The front band of a robot vacuum takes its knocks against furniture, slides back 3 mm and works a switch. In mm from the floor under the body's middle, y forward: the shell's front wall has a radius of about 128; its rear wall, which the band continues in line, has 135 at z 65 and leans in 5 degrees toward the floor; at each side it ends at y 4, in a face that slants forward by 25 degrees toward the middle. Two walls of the shell at x ±42, z 26 have 4.9 bores and rear faces at y 106.4; a screw with a 7 mm flange bears behind each. Springs of 6.7 diameter stand in front of them, from y 107.8 to 122.8, and push with 0.35 N together at rest. The switch's case ends at y 120.25; its lever lies at (0, 123.4, 20.9) and must not take the blow. The shell's top is at z 65.2 and the deck's top at z 67; the deck's front edge has a radius of 114.5, with a 38 wide tab in the middle that reaches 119. 200,000 a year, indoors.

Knocks and built-in guides both point to moulded ABS. The wall is 1.8 mm thick, leans with the body and turns in at the top as a 2.2 mm flange. At 68.2 mm its inner edge stands just above the deck, so the band meets low furniture first.

Two 4.4 mm posts run through the shell's bores with 0.25 mm a side. They point along the travel, and the mould opens the same way, so they need no slides. Each takes a retaining screw in its end, and crossed ribs round its root seat the spring.

A finger in the middle ends 0.7 mm from the switch's lever. Two ribs at x ±10 meet the shell after exactly 3 mm, and lead a hard knock into the wall and not into the switch. By then the finger has pushed the lever to 0.51 mm from the switch's case. With a gap of only 0.2 mm at rest it would come to within 0.01 mm, and the mouldings vary and the wall gives by more than that. In return, whoever chooses the switch is asked for one that closes while its lever still stands at least 5 degrees off the case: the finger pushes it no further than to 3.3 degrees, and reaches 5 about 0.25 mm before the end of the stroke, which leaves room for the mouldings to vary. Catalogue switches of this kind may close later, so the limit belongs in the order.

The part in CadQuery (millimetres):

```python
"""Bumper."""

from math import radians, sqrt, tan
import cadquery as cq

WALL = 1.8
RIB = 1.0
DRAFT = 0.6
LEAD_IN = 0.3
BOSS = 4.4
PILOT = 1.7
SIDES = (1, -1)
R, TOP, LEAN, EDGE_R = 135, 67, 5, 1.5
SEAT = TOP - WALL                          # top of the shell, underside of deck and lid
SKIRT_Z = 14
LEDGE_R = 128.3
END_Y, END_ANGLE, END_X = 4, 25, 112       # the slanted step at which the rear wall ends
STROKE, BUMPER_IN_R, BUMPER_TOP, BUMPER_T, BUMPER_FALL, BUMPER_GAP = 3, 119, 68.2, 2.2, 3, 8
BUMPER_Z = SKIRT_Z + 0.3
GUIDE_X = 42
GUIDE_Z = 26
GUIDE_Y = 106.4
SPRING_D = 6.7
SPRING_L = 15
SPRING_Y = GUIDE_Y + 1.4
SWITCH_X, SWITCH_Y, SWITCH_Z, SWITCH_SIZE = 2.7, 117, 18, (12.8, 6.5, 5.8)          # D2F-size microswitch
LEVER_PIVOT = (5.2, 3.42)
LEVER_T = 0.3
LEVER_ANGLE = 18
FINGER_T, FINGER_GAP, STOP_X = 1.4, 0.7, 10              # the gap keeps the lever 0.5 off the switch's case at full stroke


def slope(height, angle=DRAFT):
    return height * tan(radians(angle))


def skin(z):
    """Outer radius of the leaning side wall."""
    return R - slope(SEAT - z, LEAN)


LEVER_X, LEVER_Y, LEVER_Z = SWITCH_X + LEVER_PIVOT[0], SWITCH_Y + LEVER_PIVOT[1], SWITCH_Z + SWITCH_SIZE[2] / 2
FINGER_Y = LEVER_Y + slope(LEVER_X + FINGER_T / 2, LEVER_ANGLE) + LEVER_T / 2 + FINGER_GAP


def behind(shift):
    """All that lies behind the slanted ends of the rear wall."""
    far = R + 40
    y = lambda x: END_Y + shift + slope(R - x, END_ANGLE)
    points = [(-far, -far), (far, -far), (far, y(far)), (END_X, y(END_X)), (-END_X, y(END_X)), (-far, y(far))]
    return cq.Workplane("XY").polyline(points).close().extrude(2 * TOP)


def prism(width, height, x, z, y0, y1):
    """Has the full size at y0, and narrows by the draft toward y1, which lies nearer the centre."""
    return cq.Workplane("XZ", origin=(x, y0, z)).rect(width, height).extrude(y0 - y1, taper=DRAFT)


def spun(profile, origin):
    """A profile of (radius, y) revolved about the line along y through the origin."""
    return cq.Workplane("XY", origin=origin).polyline(profile).close().revolve(360, (0, 0, 0), (0, 1, 0))


def bore(diameter, mouth, end, origin, draft=0):
    """A hole with a lead-in at its mouth and the diameter at its end."""
    r = diameter / 2 + slope(end - mouth, draft)
    return spun([(0, mouth), (r + LEAD_IN, mouth), (r, mouth + LEAD_IN), (diameter / 2, end), (0, end)], origin)


def make_bumper():
    """Built about the centre of its own arc, which lies one stroke ahead of the body's."""
    top = lambda r: BUMPER_TOP - slope(r - BUMPER_IN_R, BUMPER_FALL)
    foot, under = skin(BUMPER_Z), top(R - WALL) - BUMPER_T
    points = [(foot - WALL, BUMPER_Z), (foot, BUMPER_Z), (skin(top(R)), top(R)), (BUMPER_IN_R, BUMPER_TOP),
              (BUMPER_IN_R, BUMPER_TOP - BUMPER_T), (skin(under) - WALL, under)]
    profile = cq.Sketch().polygon(points + points[:1]).vertices(">X").fillet(EDGE_R)
    bumper = (
        cq.Workplane("XZ")
        .placeSketch(profile)
        .revolve(360, (0, 0, 0), (0, 1, 0))
        .cut(behind(BUMPER_GAP - STROKE))
    )

    # Guide posts with spring seats
    inside_r = skin(GUIDE_Z) - WALL / 2
    inside = cq.Workplane("XY").circle(inside_r).extrude(TOP)
    wall_y = sqrt(inside_r ** 2 - GUIDE_X ** 2)
    for s in SIDES:
        place = (s * GUIDE_X, -STROKE, GUIDE_Z)
        post = spun([(0, GUIDE_Y), (BOSS / 2 - LEAD_IN, GUIDE_Y), (BOSS / 2, GUIDE_Y + LEAD_IN),
                     (BOSS / 2 + 0.2, wall_y + 6), (0, wall_y + 6)], place)
        bumper = bumper.union(post.intersect(inside))
        for width, height in ((SPRING_D + 1, 1.2), (1.2, SPRING_D + 1)):
            seat = prism(width, height, s * GUIDE_X, GUIDE_Z, wall_y + 6 - STROKE, SPRING_Y + SPRING_L - STROKE)
            bumper = bumper.union(seat.intersect(inside))
        bumper = bumper.cut(bore(PILOT - 0.25, GUIDE_Y, GUIDE_Y + 17, place, DRAFT))

    # The finger that works the switch, and two ribs that meet the shell at the end of the stroke
    root, tip = skin(LEVER_Z) - WALL / 2, FINGER_Y - STROKE
    blade = prism(FINGER_T + 0.2, 10, 0, LEVER_Z, root + 0.1, tip - 1)
    finger = (
        cq.Workplane("YZ")
        .polyline([(root, LEVER_Z - 3), (tip + 1.2, LEVER_Z - 2.9), (tip, LEVER_Z - 1.7),
                   (tip, LEVER_Z + 2.2), (root, LEVER_Z + 2.4)])
        .close()
        .extrude(FINGER_T, both=True)
        .intersect(blade)
    )
    bumper = bumper.union(finger)
    rib_end = sqrt((LEDGE_R - slope(SEAT - GUIDE_Z - 4)) ** 2 - (STOP_X - RIB / 2) ** 2)
    for s in SIDES:
        bumper = bumper.union(prism(RIB, 8, s * STOP_X, GUIDE_Z, skin(GUIDE_Z) - 1.3, rib_end))
    return bumper


result = make_bumper()
```
